Design the shaft of a 3000 rpm servo motor. All positions are from the mounting face, rearwards positive.

- Output end: 19 k6, plain, from -40 to 0, with an M6 centre hole.
- Front bearing: 20 mm bore, from 11 to 25. It stays in its shield, and the shaft is pressed through it from behind.
- Rotor core with end plates: 24 mm bore, from 28.7 to 88.3.
- Rear bearing: 15 mm bore, from 108 to 119.
- Resolver rotor: 12.7 mm bore, from 137.15 to 163.15, clamped by a 2 mm washer and an M10 x 1 nut 11.4 mm high.
- A cover's floor is at 179.4.

A belt may pull with 450 N at -20, and the peak torque is 10.5 Nm. The air gap is only 0.5 mm, so the seats must run true to each other. We build 20,000 motors a year.

I put one collar, 27 mm across, between the front bearing and the core. Every seat behind it is smaller than the last, so core, rear bearing and resolver all go on from the rear.

The shaft is turned from C45 and ground between centres, which makes the seats concentric. For that it has a centre in each end, the front one with the M6 thread. Reliefs 2 mm wide and 0.25 mm deep let the grinding wheel run out at the shoulders.

The belt's pull bends the shaft most near the front bearing. In the 19.5 mm relief beside it, 16.2 Nm gives 22 MPa, which C45 carries easily.

The core's seat is knurled to 24.08 mm and bites into the 24 mm bore, so it needs no key. The resolver's seat stops 0.6 mm short of the resolver's end, so the nut clamps the rotor and not the shaft's own step. The shaft ends at 178 mm.

The model, in CadQuery:

```python
"""Shaft."""

import math
import cadquery as cq

FRONT_L = 29
SHELL_L = 57.5
REAR_L = 31
SHELL_AT = FRONT_L
REAR_AT = SHELL_AT + SHELL_L
HOUSING_AT = REAR_AT + REAR_L
PITCH = {2: 0.4, 3: 0.5, 4: 0.7, 5: 0.8, 6: 1, 10: 1}
DRILL_POINT = 140
FRONT_BEARING, FRONT_BEARING_AT = (20, 47, 14), 11  # 6204: bore, outside, width
SHEET_T, SHEETS = 0.5, 104
STACK_L = SHEETS * SHEET_T
STACK_AT = SHELL_AT + 3.5
CORE_BORE = 24
PLATE_L = 3.8
END_D, END_L, END_CHAMFER = 19, 40, 1
CENTRE_D, CENTRE_THREAD_L = 9.6, 16
TIGHT = 0.01                   # k5 and k6 seats
COLLAR_D, KNURL_D, WAIST_D = 27, CORE_BORE + 0.08, 20
REAR_BEARING, REAR_BEARING_AT = (15, 35, 11), 108            # 6202
NECK_D, TAIL_D, TAIL_THREAD, SHAFT_END = 14.8, 12.7, 10, 178
RELIEF_W, RELIEF_DEEP, TAIL_CENTRE_D = 2, 0.25, 4
TUBE_L = 22
RESOLVER_FLANGE_T = 2.5
RESOLVER_L = 26
RESOLVER_SEAT = TUBE_L - RESOLVER_FLANGE_T + 0.15   # from the resolver housing's front face to the resolver's front end
RESOLVER_AT = HOUSING_AT + RESOLVER_SEAT


def turned(profile):
    """A profile of (r, z), revolved about z."""
    return cq.Workplane("XZ").polyline(profile).close().revolve(360, (0, 0, 0), (0, 1, 0))


def ring(bore, outside, start, end):
    return turned([(bore / 2, start), (outside / 2, start), (outside / 2, end), (bore / 2, end)])


def tap_drill(size):
    return size - PITCH[size]


def drill_depth(size, thread_l):
    return thread_l + 3 * PITCH[size]


def tapped(size, thread_l):
    """A blind tapped hole from z = 0 down, with the drill's point."""
    core, deep = tap_drill(size) / 2, drill_depth(size, thread_l)
    point = core / math.tan(math.radians(DRILL_POINT / 2))
    return turned([(0, 0), (size / 2, 0), (size / 2, -thread_l), (core, -thread_l), (core, -deep), (0, -deep - point)])


COLLAR_AT = FRONT_BEARING_AT + FRONT_BEARING[2]
KNURL_FROM, KNURL_TO = STACK_AT - PLATE_L, STACK_AT + STACK_L + PLATE_L + 1
THREAD_AT = RESOLVER_AT + RESOLVER_L - 0.6
SHAFT_STEPS = [(END_D + TIGHT, -END_L, 0), (FRONT_BEARING[0] + TIGHT, 0, COLLAR_AT), (COLLAR_D, COLLAR_AT, KNURL_FROM),
               (KNURL_D, KNURL_FROM, KNURL_TO), (WAIST_D, KNURL_TO, REAR_BEARING_AT),
               (REAR_BEARING[0] + TIGHT, REAR_BEARING_AT, REAR_BEARING_AT + REAR_BEARING[2] + 1),
               (NECK_D, REAR_BEARING_AT + REAR_BEARING[2] + 1, RESOLVER_AT), (TAIL_D - TIGHT, RESOLVER_AT, THREAD_AT), (TAIL_THREAD, THREAD_AT, SHAFT_END)]
SHAFT_RELIEFS = [(END_D - 2 * RELIEF_DEEP, -RELIEF_W), (FRONT_BEARING[0] - 2 * RELIEF_DEEP, COLLAR_AT - RELIEF_W),
                 (REAR_BEARING[0] - 2 * RELIEF_DEEP, REAR_BEARING_AT), (TAIL_D - 2 * RELIEF_DEEP, RESOLVER_AT), (TAIL_THREAD - 1.5, THREAD_AT)]
SHAFT_CHAMFERS = [END_CHAMFER, 0.4, 0, 0.8, 0.4, 0.1, 0.2, 0.4, 0.8]


def shaft_step(k):
    """(r, z) along one step, with a chamfer at the end that faces away from the collar."""
    (diameter, start, end), size = SHAFT_STEPS[k], SHAFT_CHAMFERS[k]
    r = diameter / 2
    if not size:
        return [(r, start), (r, end)]
    return [(r - size, start), (r, start + size), (r, end)] if end <= COLLAR_AT else [(r, start), (r, end - size), (r - size, end)]


cone = math.tan(math.radians(60))
outside = [point for k in range(len(SHAFT_STEPS)) for point in shaft_step(k)]
outside = [b for a, b in zip([None] + outside, outside) if a is None or math.dist(a, b) > 0.01]
shaft = turned([(0, -END_L), *outside, (0, SHAFT_END)])
for root, start in SHAFT_RELIEFS:
    shaft = shaft.cut(ring(root, COLLAR_D, start, start + RELIEF_W))
shaft = shaft.cut(tapped(6, CENTRE_THREAD_L).rotate((0, 0, 0), (1, 0, 0), 180).translate((0, 0, -END_L)))
shaft = shaft.cut(turned([(0, -END_L), (CENTRE_D / 2, -END_L), (0, -END_L + CENTRE_D / 2 * cone)]))
shaft = shaft.cut(turned([(0, SHAFT_END), (TAIL_CENTRE_D / 2, SHAFT_END), (0, SHAFT_END - TAIL_CENTRE_D / 2 * cone)]))

result = shaft
```
